- Covers the cable side of a robot arm's shoulder. It turns with the turret, on the fixed base, and carries no load.
- Datum: base axis, z from the base's underside, depth from the arm's middle plane. The shoulder axis is at x = 25, z = 260.
- The cheek's face lies 62 mm deep. It has a 66 mm radius round the shoulder axis and narrows to x = -39 to 51 at a ledge at z = 157. A foam strip, 1 mm thick when squeezed, lies on its edge.
- M4 threads in that face: (x, z) = (-40, 246) and (46, 183). In a flange 56 mm deep: (25, 313) and (71, 233.5).
- Inside, a cable clamp reaches 67 mm deep. Cables bow within 37 mm of the shoulder axis and may brush the cover at the ends of travel.
- Indoors, with drips of drink. 400 a year.

The cover must clear moving cables, keep drips off the rim and look finished. A domed shell with screw wells suits moulded ABS, though at 400 a year the mould must be a simple one.

- **Dome:** it rises 17.2 mm above its rim, to 80.2 mm from the middle. With a 2.5 mm wall the crown leaves 77.7 mm inside, over a clamp that ends at 67. The sides lean in all the way up, so it draws from the mould.
- **Inside:** smooth where the cables bow. The posts stand at 53 mm radius, outside the cables' 37.
- **Screws:** two at the rim have collars that bear on the casting and set the foam to 1 mm. Each collar is 22.6 mm² of ABS, which yields at about 40 MPa, or 900 N, so all four screws are tightened to only 0.5 N·m above their running torque, which gives some 600 N. Two long posts reach down to the deeper flange. All heads sit in wells.
- **Lower edge:** 0.6 mm above the ledge, sloped for draft.

A round dimple marks the lower front.

CAD program (build123d, mm):

```python
"""Near shoulder cover."""

import math
from functools import cache
from types import SimpleNamespace as Sizes
from build123d import *

SHOULDER_X, SHOULDER_Z = 25, 260
COVER_WALL = 2.5
GASKET_GAP = 1
CLEAR = {2.5: 2.9, 3: 3.4, 4: 4.5, 5: 5.5, 8: 9}
LEDGE_Z = 157
CHEEK_WEB = 50
CHEEK_OUT = 62
CHEEK_R = 68
CHEEK = [(SHOULDER_X, SHOULDER_Z, CHEEK_R), (86, 232, 135), (5, 100, 38.5), (7, 100, 38.5), (97, 175, -42)]
CHEEK_FLANGE_T = 6
DOME = [(0, 1.8), (3, 2.4), (7, 4.8), (11, 10.5), (14.5, 19.5), (16.5, 29), (17.2, 36)]  # height over the rim, and how far the outline has drawn in
DIMPLE = (62, 108, 193, 40)  # x, y, z, radius
DOME_RIM_SCREWS, DOME_DEEP_SCREWS = [(-40, 246), (46, 183)], [(25, 313), (71, 233.5)]
FAR = Rot(-90, 0, 0)
NEAR = Rot(90, 0, 0)
CUT = Mode.SUBTRACT


def turned(angle, r=1):
    return Vector(r * math.cos(math.radians(angle)), r * math.sin(math.radians(angle)))


def across(y, side=1):
    """The plane at y on the far (1) or near (-1) side, with x and z as its own axes."""
    return Plane.XZ.offset(-side * y)


def outline(circles, inset=0):
    """The face that a band round the circles encloses, drawn in by inset."""
    centres, radii = [Vector(x, z) for x, z, _ in circles], [r - inset for _, _, r in circles]
    normals = []
    for k, centre in enumerate(centres):
        way = centres[(k + 1) % len(centres)] - centre
        lean = math.asin((radii[(k + 1) % len(radii)] - radii[k]) / way.length)
        normals.append(turned(math.degrees(math.atan2(way.Y, way.X) - lean) - 90))
    for k, (_, _, r) in enumerate(circles):
        if r > 0 and radii[k] < 1:  # a corner that the inset would swallow keeps a radius of 1
            centres[k] += (normals[k - 1] + normals[k]) * ((radii[k] - 1) / (1 + normals[k - 1].dot(normals[k])))
            radii[k] = 1
    edges = []
    for k, (centre, r) in enumerate(zip(centres, radii)):
        start, end, before = centre + normals[k - 1] * r, centre + normals[k] * r, normals[k - 1]
        edges.append(Edge.make_tangent_arc(start, Vector(-before.Y, before.X), end))
        edges.append(Edge.make_line(end, centres[(k + 1) % len(centres)] + normals[k] * radii[(k + 1) % len(radii)]))
    return Face(Wire(edges))


def block(x, y, z):
    """A box between pairs of coordinates."""
    return Solid.make_box(*(abs(b - a) for a, b in (x, y, z)), Plane((min(x), min(y), min(z))))


def disc(d, z0, z1, x=0, y=0):
    """A cylinder along z."""
    return Solid.make_cylinder(d / 2, abs(z1 - z0), Plane((x, y, min(z0, z1))))


def on_side(y, points, side=1):
    """Places on the face at y of the far (1) or near (-1) side, looking out, from (x, z)."""
    return [Pos(x, side * y, z) * (FAR if side > 0 else NEAR) for x, z in points]


WELL_FLOOR, WELL, COLLAR = 2.5, {3: 6.2, 4: 7.8}, {3: 5.6, 4: 7}


def cone(d, taper, length, place):
    """A drafted pin that starts with diameter d at a place and runs along its z."""
    return place * Solid.make_cone(d / 2, d / 2 + length * math.tan(math.radians(taper)), length)


def wells(seats, m):
    return [cone(WELL[m], 1, 30, seat * Pos(0, 0, WELL_FLOOR)) for seat in seats]


def bosses(seats, m):
    return [cone(WELL[m] + 5, 1, 30, seat) for seat in seats]


def screw_holes(seats, m):
    return [seat * disc(CLEAR[m], -GASKET_GAP - 1, WELL_FLOOR + 1) for seat in seats]


def collars(seats, m):
    return [seat * disc(COLLAR[m], -GASKET_GAP, 0.5) for seat in seats]


def dome(side, wall=0):
    """The shoulder cover's outer body, or with wall the one inside it."""
    rim, rows = CHEEK_OUT + GASKET_GAP, []
    for k, (h, inset) in enumerate(DOME):
        (h0, i0), (h1, i1) = DOME[max(k - 1, 0)], DOME[min(k + 1, len(DOME) - 1)]
        normal = Vector(i1 - i0, h1 - h0).normalized()
        rows.append((h - wall * normal.X, inset + wall * normal.Y))
    x, y, z, r = DIMPLE
    with BuildPart() as body:
        loft([across(rim + h, side) * outline(CHEEK, inset) for h, inset in rows])
        split(bisect_by=Plane((0, side * rim, LEDGE_Z + 0.6 + wall), z_dir=(0, -side * 0.035, 1)))
        add(Pos(x, side * y, z) * Solid.make_sphere(r + wall), mode=CUT)
    return body.part


def shoulder_seats(side):
    return on_side(CHEEK_OUT + GASKET_GAP, DOME_RIM_SCREWS, side) + on_side(CHEEK_WEB + CHEEK_FLANGE_T, DOME_DEEP_SCREWS, side)


@cache
def shoulder_shell(side):
    seats, rim = shoulder_seats(side), CHEEK_OUT + GASKET_GAP
    posts = [boss & block((-99, 199), (0, side * (rim + 1)), (0, 400)) for boss in bosses(seats[2:], 4)] + collars(seats[:2], 4)
    return Sizes(body=dome(side), posts=posts, wells=wells(seats, 4), room=dome(side, COVER_WALL) - bosses(seats, 4), holes=screw_holes(seats, 4))


def moulded(shell):
    with BuildPart() as cover:
        add(shell.body)
        add(shell.room, mode=CUT)
        add(shell.posts)
        add(shell.wells, mode=CUT)
        add(shell.holes, mode=CUT)
    return cover.part


@cache
def make_near_shoulder_cover():
    return moulded(shoulder_shell(-1))


result = make_near_shoulder_cover()
```
